The tail of a drone's lid must stay down in flight without a screw. The lid is fitted by lowering it and sliding it 8 mm aft.

- Datum: inner face of the lid's cover, to which the part is bonded.
- The fixed roof below lies between about 0.6 and 2.3 mm under that face.
- The roof has a pocket 13 mm wide and 30 mm long. With the lid closed, the part must hold under the pocket's rear edge; with the lid slid forward, it must lift straight out.
- Keep within 7 mm below the cover.
- Suction pulls each side up with about 6 N in cruise.
- Rain, vibration, frequent opening.
- Two per lid, 48 a year.

A block with a toe does the job. The block is 10 mm wide and 20 mm long, so its upper face gives 200 mm² of glue area. That leaves 10 mm of the pocket's length for the 8 mm slide and some clearance.

The toe reaches 6 mm aft. Its upper face lies 2.6 mm below the cover, about 0.3 mm under the roof, so it slides freely. It is 2 mm thick at the root and thins to 1.1 mm at its tip as a lead-in. With 6 N at mid-length, bending is about 3 MPa, which PA12 carries easily.

I print it from nylon powder: the piece is tiny, tough enough for repeated opening, and can share a build with other parts.

The model, in CadQuery:

```python
"""Lid hook. Bonded under a cover, at z = 0; its toe reaches aft under the roof of the tail cone, and has a lead-in."""

import cadquery as cq

BOND = 0.15
HOOK = (10, 20)
HOOK_TOE = (6, 2)
HOOK_GRIP = 2.6

(width, length), (toe, thickness) = HOOK, HOOK_TOE
foot = -HOOK_GRIP - thickness
hook = (
    cq.Workplane("YZ")
    .polyline([
        (-length / 2, -BOND),
        (-length / 2, foot),
        (length / 2 + toe, foot),
        (length / 2 + toe, foot + 1.1),
        (length / 2 + toe / 2, -HOOK_GRIP),
        (length / 2, -HOOK_GRIP),
        (length / 2, -BOND),
    ])
    .close()
    .extrude(width / 2, both=True)
)

result = hook
```
